Please design the plate on the back of a 22 kg inverter by which it hangs on its wall bracket. Installers lower the unit blind, up to 10 mm off to either side, and it must find its seat.

Datum: the unit's centre line at the height of the hooks' seats; y up, d behind the unit's back sheet, in mm.

- Unit: four M4 threads behind the sheet at (±75,40) and (±75,80).
- Bracket: two upright hooks, each 44 wide, centred at x=±56 and 18 high, straight up to y=12 and flared toward the unit above that. Their pockets are open at the top and run from d=5 to d=9. The bracket's upper edge, which the plate must pass on its way down, lies at y=106, d=9.
- Locking: M5 nuts at (±128,136), face at d=2; the screws come from the unit's side.

Design load, four times the weight: 865 N down and 330 N away from the wall. Stay below y=147, the top of the housing's rear face. Outdoors, 15 years; 60,000 a year.

A plate that lies on the unit must reach pockets 5 to 9 mm further back, so I joggle its lower part by 6 mm. The 2 mm tongue then stands in the middle of the 4 mm pockets. It is one stamping, coated.

Its shoulders rest in the hooks. Between them a nose 66 wide enters the 68 mm gap. The nose's tip is 44 wide, so it finds the gap from 12 mm to either side. It is also turned up by 15° over 14 mm, which lifts the tip 3.6 mm away from the wall, over the bracket's edge.

At the lower screws 330 N × 28 mm + 865 N × 6 mm bends the plate. Beside its window 55 % of that is left on 40 mm³: 198 MPa. Mild sheet can yield at 140, so I use S355.

The ears' slots, 9 × 6.5, let the M5 screws in despite the nose's 1 mm of side play.

The model, in build123d:

```python
"""Hanger. Slides down the bracket from above. Its nose is turned up, so that it rides over the bracket's upper edge;
it takes up 12 to either side, and brings the slots in the ears over the bracket's nuts.
The hooks' seats lie at y = 84 and the unit's back sheet at z = -174; z points away from the wall."""

import math
from build123d import *

M4_WIDE = 5
DEPTH = 195
SHROUD_BACK = -174
BOX_Y = 144
BOX_FIN_PITCH = 12.5
POSTS = [(s * 6 * BOX_FIN_PITCH, BOX_Y + t * 20) for s in (-1, 1) for t in (-1, 1)]
STEEL, STEEL_BEND, STEEL_CORNER = 2, 3, 5
HANGER_WIDE, HANGER_FOOT, HANGER_STEP, HANGER_TOP, JOGGLE, JOGGLE_ANGLE, EAR_HIGH = 176, 84, 100, 230, 6, 30, 22
NOSE_WIDE, NOSE_BEND, NOSE_LONG, NOSE_WEDGE, NOSE_ANGLE = 66, 81, 14, 11, 15  # the wedge that finds the gap between the hooks
BRACKET_WIDE = 280
BRACKET_FOOT = 46
HOOK_BEND = 1
FINGER_WIDE = 24
LOCK_Y = 220
LOCK_SLOT = (9, 6.5)
LOCKS = [(s * (BRACKET_WIDE - FINGER_WIDE) / 2, LOCK_Y) for s in (-1, 1)]
PLATE_WINDOW = (124, 50, 10)
HANGER_WINDOW_Y = 165


def bent(points, thick, radius):
    """The section of a bent sheet along its middle line."""
    with BuildSketch() as section:
        with BuildLine():
            FilletPolyline(*points, radius=radius + thick / 2)
        trace(line_width=thick)
    return section.sketch


HANGER_FACE = SHROUD_BACK - STEEL
TONGUE_Z = HANGER_FACE + STEEL / 2 - JOGGLE


def slanted(y, z, long, angle):
    return y + long * math.cos(math.radians(angle)), z + long * math.sin(math.radians(angle))


TONGUE_PATH = [slanted(NOSE_BEND, TONGUE_Z, NOSE_LONG, 180 - NOSE_ANGLE), (NOSE_BEND, TONGUE_Z), (HANGER_STEP, TONGUE_Z),
               (HANGER_STEP + JOGGLE / math.tan(math.radians(JOGGLE_ANGLE)), TONGUE_Z + JOGGLE), (HANGER_TOP, TONGUE_Z + JOGGLE)]
HANGER_SIDE = [(NOSE_WIDE / 2, BRACKET_FOOT, STEEL), (NOSE_WIDE / 2, HANGER_FOOT, HOOK_BEND),
               *[(wide / 2, y, STEEL_CORNER) for wide, y in ((HANGER_WIDE, HANGER_FOOT), (HANGER_WIDE, HANGER_TOP - EAR_HIGH),
                                                             (BRACKET_WIDE, HANGER_TOP - EAR_HIGH), (BRACKET_WIDE, HANGER_TOP))]]


def both_sides(half):
    return [[x, y, corner] for x, y, corner in half] + [[-x, y, corner] for x, y, corner in half[::-1]]


def wall_plate(side, window_y, slots, slot):
    """The plate, seen from the front: an outline, a window and slots for screws."""
    with BuildSketch() as plate:
        Polygon(*[(x, y) for x, y, _ in both_sides(side)], align=None)
        for x, y, corner in both_sides(side):
            fillet(plate.vertices().sort_by_distance((x, y))[0], corner)
        with Locations((0, window_y)):
            RectangleRounded(*PLATE_WINDOW, mode=Mode.SUBTRACT)
        with Locations(*slots):
            SlotOverall(*slot, mode=Mode.SUBTRACT)
    return plate.sketch


def sheet_corners(body, y0, y1):
    """The edges that go through the steel's thickness, between two heights."""
    return body.edges().filter_by(lambda edge: abs(edge.length - STEEL) < 0.01 and y0 < edge.center().Y < y1)


with BuildPart() as hanger:
    extrude(Plane.YZ * bent(TONGUE_PATH, STEEL, STEEL_BEND), amount=BRACKET_WIDE, both=True)
    extrude(wall_plate(HANGER_SIDE, HANGER_WINDOW_Y, LOCKS, LOCK_SLOT), amount=DEPTH, dir=(0, 0, -1), mode=Mode.INTERSECT)
    chamfer(sheet_corners(hanger, 0, NOSE_BEND - STEEL), NOSE_WEDGE)
    fillet(sheet_corners(hanger, 0, NOSE_BEND - STEEL), STEEL)
    with Locations(*[(*at, SHROUD_BACK) for at in POSTS]):
        Hole(M4_WIDE / 2, STEEL)

result = hanger.part
```
